Closes the near side and half the roof of a wire feeder that rides on a robot's arm. Datum (mm): x from the tray's rear, y inward from its near side, z up from its underside.
- Tray: 330 long, with end walls whose upper corners are cut off at 45°. Its top lips lie at z 219.8.
- M4 nuts in the tray: at x 57 and 273, z 12 in the side lip; at x 13 and 317, y 52.8 and 92.8 in the top lips.
- A door covers the other half, and meets this part at y 105.8. Its two hinges are screwed on here from above, with M4 at x 35.5, 60.5, 269.5 and 294.5, y 93.3.
- Inside, a 60 W motor and a welding cable give off heat.
- Spatter and drips fall from above.
- 1,000 a year.

Heat has to leave, and drips and spatter must not enter. Plain holes would let both through, so the wall has twelve louvres, each 64 × 12 mm and 5 mm high, that open downward.

The cover is one sheet of 1.2 mm DC01 with four 45° bends: wall, slope, half the roof, and a tongue a step below it. It follows the tray's cut corners, and no seam faces upward except the one at the door. A turret press punches the holes and forms the louvres in the flat blank. One small tool makes all twelve, so 1,000 a year need no press die for the whole sheet.

The hinges are screwed on from above, and 1.2 mm is too thin for a thread. Four clinch nuts are therefore pressed in from below. The six holes for the cover's own screws are 5.4 mm, the same as those for the nuts, so one punch makes them all. Their play also helps the cover to find the tray's nuts.

The seam at the door lies in the flat roof, and between the tray's lips nothing lies under it. A plain edge would leave a slit 0.6 mm wide there, and drips would enter. The cover's edge therefore steps down by 3.2 mm along its whole length, and runs on as a tongue that reaches 7 mm under the door. The step is too short for two separate bends, so a joggle tool presses both in one stroke. A strip of closed-cell foam, 4 mm wide and 3 mm thick, is stuck along the tongue's outer edge, and the closed door squeezes it to 2 mm. Between foam and step a gutter stays open.

The tray's designer is asked for a notch in both top lips and end walls, from y 100 to 114 and down to z 216. It leaves 0.6 mm under the tongue for errors of bending, and the water caught in the step runs off outside through it. Because the tongue lies in the notches, the cover goes on from above, and not from the side.

CAD program (build123d, mm):

```python
"""Feeder cover. The axes run as in the brief, whose datum lies here at x -36, y -88.8, z 124."""

import math
from functools import cache
from typing import NamedTuple
from build123d import *

PITCH = {2: 0.4, 2.5: 0.45, 3: 0.5, 4: 0.7, 5: 0.8, 6: 1, 8: 1.25, 10: 1.5, 12: 1.75, 14: 1.5, 16: 2}  # M14 is a fine thread
CLINCH = {4: (5.4, 7.9, 2), 5: (6.4, 8.7, 2)}  # self-clinching nuts: hole, diameter, height
CUT = Mode.SUBTRACT


def facing(way, x=0, y=0, z=0):
    """A plane through a point that looks along an axis."""
    normal = [(1 if way[0] == "+" else -1) * (way[1] == a) for a in "XYZ"]
    return Plane((x, y, z), x_dir=(0, 1, 0) if way[1] == "X" else (1, 0, 0), z_dir=normal)


def grid(xs, ys):
    return [(x, y) for x in xs for y in ys]


def turned(*profile, rounds=()):
    """A solid of revolution about z from (radius, z) corners; rounds: (corner's number, radius)."""
    with BuildPart() as solid:
        with BuildSketch(Plane.XZ) as half:
            Polygon(*profile, align=None)
            for k, r in rounds:
                fillet(half.vertices().sort_by_distance((*profile[k], 0))[0], r)
        revolve(axis=Axis.Z)
    return solid.part


def drafted(plan, z0, z1, draft=0):
    """A plan that is extruded from z0 to z1, and narrows on the way by its draft."""
    with BuildPart() as block:
        extrude(Pos(0, 0, z0) * plan, amount=abs(z1 - z0), dir=(0, 0, 1), taper=draft)
        if z1 < z0:
            mirror(about=Plane.XY.offset(z0), mode=Mode.REPLACE)
    return block.part


def outline(corners, r=0):
    area = sum(a[0] * b[1] - a[1] * b[0] for a, b in zip(corners, corners[1:] + corners[:1]))
    with BuildSketch() as plan:
        Polygon(*corners[:: 1 if area > 0 else -1], align=None)
        if r:
            fillet(plan.vertices(), r)
    return plan.sketch


def prism(corners, z0, z1, r=0, draft=0):
    return drafted(outline(corners, r), z0, z1, draft)


class Holes(NamedTuple):
    """A pattern of holes under a face. kind: drilled, reamed, tapped or clinched. A blind thread is drilled three pitches deeper."""

    face: Plane
    spots: list
    d: float
    depth: float
    kind: str = "drilled"
    through: bool = False
    counterbore: tuple = ()  # diameter, and height above the face
    countersink: float = 0

    def places(self, lift=0):
        return [self.face.location * Pos(x, y, lift) for x, y in self.spots]

    def pilot(self):
        """Diameter and depth of the drill."""
        if self.kind == "tapped":
            return self.d - PITCH[self.d], self.depth + (0 if self.through else 3 * PITCH[self.d])
        if self.kind == "reamed":
            return round(self.d) - 0.2, self.depth + (0 if self.through else 1.5)
        return self.d, self.depth

    def rooms(self):
        r, (drill, deep) = (CLINCH[self.d][0] if self.kind == "clinched" else self.d) / 2, self.pilot()
        mouth = [(0, 0), (r, 0)]
        if self.counterbore:
            mouth = [(0, self.counterbore[1]), (self.counterbore[0] / 2, self.counterbore[1]), (self.counterbore[0] / 2, 0), (r, 0)]
        if self.countersink:
            mouth = [(0, 0), (self.countersink / 2, 0), (r, r - self.countersink / 2)]
        step = [(drill / 2, -self.depth), (drill / 2, -deep)] if deep > self.depth else []
        room = turned(*mouth, (r, -self.depth), *step, (0, -deep - (0 if self.through else drill / 2 * math.tan(math.radians(20)))))
        return [place * room for place in self.places()]

    def threads(self):
        return [thread(self.d, a.position, b.position) for a, b in zip(self.places(), self.places(-self.depth))]


def thread(d, start, end, male=False, pitch=None):
    return {"male": male, "d": d, "pitch": pitch or PITCH[d], "from": list(start), "to": list(end)}


def rooms(*patterns):
    return [room for pattern in patterns for room in pattern.rooms()]


SHEET = 2


def bent(plane, corners, t, start, end):
    """Sheet, t thick about a middle line of corners in a plane, with inside radii of t; it runs from start to end along the plane's normal."""
    points = [Vector(corner) for corner in corners]
    ways = [(b - a).normalized() for a, b in zip(points, points[1:])]
    lefts = [Vector(-way.Y, way.X) for way in (ways[0], *ways, ways[-1])]
    with BuildPart() as sheet:
        with BuildSketch(plane.offset(start)):
            with BuildLine():
                sides = []
                for side in (1, -1):
                    skin = [p + (a + b) * (side * t / 2 / (1 + a.dot(b))) for p, a, b in zip(points, lefts, lefts[1:])]
                    FilletPolyline(*skin, radius=[t if side * a.cross(b).Z > 0 else 2 * t for a, b in zip(ways, ways[1:])])
                    sides.append(skin)
                for k in (0, -1):
                    Line(sides[0][k], sides[1][k])
            make_face()
        extrude(amount=end - start)
    return sheet.part


def clinched(face, spots, d, t=SHEET):
    """Holes for self-clinching nuts, which stand behind the sheet."""
    return Holes(face, spots, d, t, "clinched", True)


FEEDER_REAR, FEEDER_FRONT, FEEDER_NEAR, FEEDER_FAR = -36, 294, -90, 80
FEEDER_FLOOR, FEEDER_TOP, FEEDER_EAVE, ROOF_SEAM = 124, 345, 36, 17
SKIN = 1.2
SKIN_HOLE = CLINCH[4][0]
TONGUE_DROP, TONGUE_L = 3.2, 7  # its step, which leaves 2 under the door's sheet for a 3 mm foam strip, and its reach under the door
LOUVRE, LOUVRE_SPOTS = (64, 12, 5), grid((44, 133, 222), (159, 180, 273, 294))
WALL_THREADS = clinched(facing("-Y", 0, FEEDER_NEAR + SKIN, FEEDER_FLOOR + 12), grid((21, 237), (0,)), 4)
ROOF_THREADS = clinched(facing("+Z", z=FEEDER_TOP - SKIN), grid((FEEDER_REAR + 13, FEEDER_FRONT - 13), (-36, 4)), 4)
TORQUE_HINGE_PX = 25  # screw pitch across the pin
TORQUE_HINGE_PY = 25  # screw pitch along the pin
DOOR_HINGES = [Pos(x, ROOF_SEAM, FEEDER_TOP) * Rot(0, 0, 90) for x in (12, 246)]
HINGE_THREADS = [clinched(facing("+Z", z=FEEDER_TOP), [(h.position.X + k * TORQUE_HINGE_PY / 2, ROOF_SEAM + side * TORQUE_HINGE_PX / 2) for h in DOOR_HINGES for k in (-1, 1)], 4, SKIN) for side in (-1, 1)]


def feeder_side(k):
    """One wall with its half of the roof: 0 is the near, 1 the far one. The near roof ends in a tongue under the far one."""
    y, inward = ((FEEDER_NEAR, 1), (FEEDER_FAR, -1))[k]
    wall, roof = y + inward * SKIN / 2, FEEDER_TOP - SKIN / 2
    tongue = [(ROOF_SEAM - TONGUE_DROP, roof), (ROOF_SEAM, roof - TONGUE_DROP), (ROOF_SEAM + 0.3 + TONGUE_L, roof - TONGUE_DROP)]
    with BuildPart() as side:
        add(bent(Plane.YZ, [(wall, FEEDER_FLOOR), (wall, FEEDER_TOP - FEEDER_EAVE), (y + inward * FEEDER_EAVE, roof), *([(ROOF_SEAM + 0.3, roof)] if k else tongue)], SKIN, FEEDER_REAR, FEEDER_FRONT))
        add(rooms(HINGE_THREADS[k]), mode=CUT)
    return side.part


def louvre_hood():
    long, wide, high = LOUVRE
    with BuildPart() as hood:  # its ends slope at 45 degrees
        add(facing("+X") * prism([(-wide / 2, 0), (wide / 2, 0), (-wide / 2, high)], -long / 2, long / 2))
        add(facing("-Y") * prism([(-long / 2, 0), (long / 2, 0), (0, long / 2)], -wide, wide), mode=Mode.INTERSECT)
    return hood.part


@cache
def make_feeder_cover():
    wall, hood = facing("-Y", y=FEEDER_NEAR), louvre_hood()
    with BuildPart() as cover:
        add(feeder_side(0))
        add(rooms(*[Holes(threads.face.offset(SKIN), threads.spots, SKIN_HOLE, SKIN, through=True) for threads in (WALL_THREADS, ROOF_THREADS)]), mode=CUT)
        add([wall * Pos(spot) * hood for spot in LOUVRE_SPOTS])
        add([wall * Pos(*spot, -SKIN) * hood for spot in LOUVRE_SPOTS], mode=CUT)
    return cover.part


result = make_feeder_cover()
```
